- Takes the head of the single bolt that holds a thruster to a boat's hull, on the side away from the thruster.
- Datum: the hull's inner flat face, measured outward through the hull, which is 24.5 mm thick at the bolt. The outer skin leans 13° to that face: the hull is 22.1 mm thick 12.5 mm below the bolt, and 28 mm thick 12.5 mm above it.
- The bolt passes a moulded eye of 13 mm. From 18.5 mm outward the eye flares at 45°, and is 25 mm across at 24.5; it runs out in the leaning skin, lower down at 21 mm across.
- From the other side the thruster's mount reaches 4 mm into the eye and ends in a flat face round the bolt.
- Bolt: M6 x 30, button head 10.5 mm across and 3.3 high. Its nut lies between 1 mm inside the datum face and 6 mm outside it.
- The hull is soft polyethylene that creeps, so it must not carry the bolt's full pull for long.
- Under water, salt and fresh; weed should not catch. 1,200 a year.

If the bolt squeezed only polyethylene, it would slacken as the hull creeps. So the cap is a sleeve as well as a washer. Its 45° cone lies in the eye's flare, and its stem reaches to 4.4, just 0.4 short of the mount. As the bolt is tightened the cone sinks that 0.4 into the hull, then the stem bottoms on the mount and takes the rest of the pull.

The stem is 12.6 in diameter, 0.2 clear all round in the eye, with a 6.4 bore.

The bolt seats at 21.5, in a counterbore of 11. That puts the top of its head 0.3 below the cap's rim. The skin falls away below the bolt. A cap as wide as the flare, 25 across, with its rim at the same height, would stand 2.6 proud there once it had sunk, with a gap of 2 under it for weed to catch in. So the cone ends at 21 across, at 22.5, where the flare runs out, and once sunk its edge lies just under the skin. From there the cap slopes inward at 45°, to 15.8 across at the rim's height of 25.1, so that what still stands proud below the bolt is a slope that weed can slide off. Beside and above the bolt the rest of the flare stays open, as a 90° groove with no edge over it.

Acetal takes up little water and cannot corrode. The part is round throughout, so I have it turned from bar rather than pay for a mould.

The part in build123d (millimetres):

```python
"""Mount cap."""

import math
from bisect import bisect
from build123d import *

BEAM = 170
KEEL = 15
WIDEST, FOREFOOT, STEM_R, STEM_RUN_OUT = 600, 700, 527, 15
STERN_X = 145
STERN_BEAM = 88
FULLNESS = [(-60, -0.01), (0, 0), (40, 0.015), (75, 0.055), (110, 0.13), (145, 0.285), (180, 0.52),
            (215, 0.75), (250, 0.89), (285, 0.955), (330, 0.987), (376, 1), (440, 1.01)]  # z, share of the deck's bulge
EYE_D = 13
EYE_FLARE = 6
SHAFT_Z = 104
MOUNT_X = 175


def round_corners(sketch, corners):
    for x, y, r in corners:
        if r:
            fillet(sketch.vertices().sort_by_distance((x, y, 0))[0], r)


def outline(corners):
    """A polygon whose corners (x, y, radius) are rounded."""
    with BuildSketch() as s:
        with BuildLine():
            Polyline(*[c[:2] for c in corners], close=True)
        make_face()
        round_corners(s, [c for c in corners if len(c) > 2])
    return s.sketch


def fullness(z):
    """How far the outer side has swelled at height z, on a smooth curve through FULLNESS."""
    k = min(max(bisect([p[0] for p in FULLNESS], z) - 1, 0), len(FULLNESS) - 2)
    (z0, f0), (z1, f1) = FULLNESS[k], FULLNESS[k + 1]
    before, after = FULLNESS[max(k - 1, 0)], FULLNESS[min(k + 2, len(FULLNESS) - 1)]
    step, t = z1 - z0, (z - z0) / (z1 - z0)
    m0, m1 = (f1 - before[1]) / (z1 - before[0]), (after[1] - f0) / (after[0] - z0)
    return (1 - t) ** 2 * ((1 + 2 * t) * f0 + t * step * m0) + t * t * ((3 - 2 * t) * f1 + (t - 1) * step * m1)


def stem_x(z):
    return FOREFOOT + math.sqrt(STEM_R**2 - (STEM_R - z) ** 2)


def breadth(x, z):
    """The hull's thickness: each waterline is widest amidships and fines off to the stem and the stern."""
    if x < WIDEST:
        plan = 1 - (BEAM - STERN_BEAM) / (BEAM - KEEL) * ((WIDEST - x) / (WIDEST - STERN_X)) ** 2.3
    else:
        plan = 1 - ((x - WIDEST) / (stem_x(math.hypot(max(z, 0), 25)) + STEM_RUN_OUT - WIDEST)) ** 2.15
        plan = plan if plan > 0 else math.tanh(2 * plan) / 2
    return KEEL + (BEAM - KEEL) * plan * fullness(z)


MOUNT_CONE = 4
CAP_SEAT_V = 21.5
CAP_BITE = 0.4  # the cap sinks so far into the polyethylene, then bottoms on the mount
CAP_FLARE = 4  # the cone fills this much of the eye's flare, which runs out there in the leaning skin below the bolt


def mount_cap_profile():
    cone, r, tip = breadth(MOUNT_X, SHAFT_Z) - EYE_FLARE, EYE_D / 2, MOUNT_CONE + CAP_BITE
    bevel = EYE_FLARE + 0.6 - CAP_FLARE  # at 45 degrees, so that weed slides off
    return [(3.2, tip), (r - 0.2, tip), (r - 0.2, cone - 0.2), (r + CAP_FLARE, cone + CAP_FLARE),
            (r + CAP_FLARE - bevel, cone + EYE_FLARE + 0.6), (5.5, cone + EYE_FLARE + 0.6), (5.5, CAP_SEAT_V), (3.2, CAP_SEAT_V)]


profile = mount_cap_profile()

with BuildPart() as p:
    revolve(Plane.XZ * outline(profile), Axis.Z)

result = p.part
```
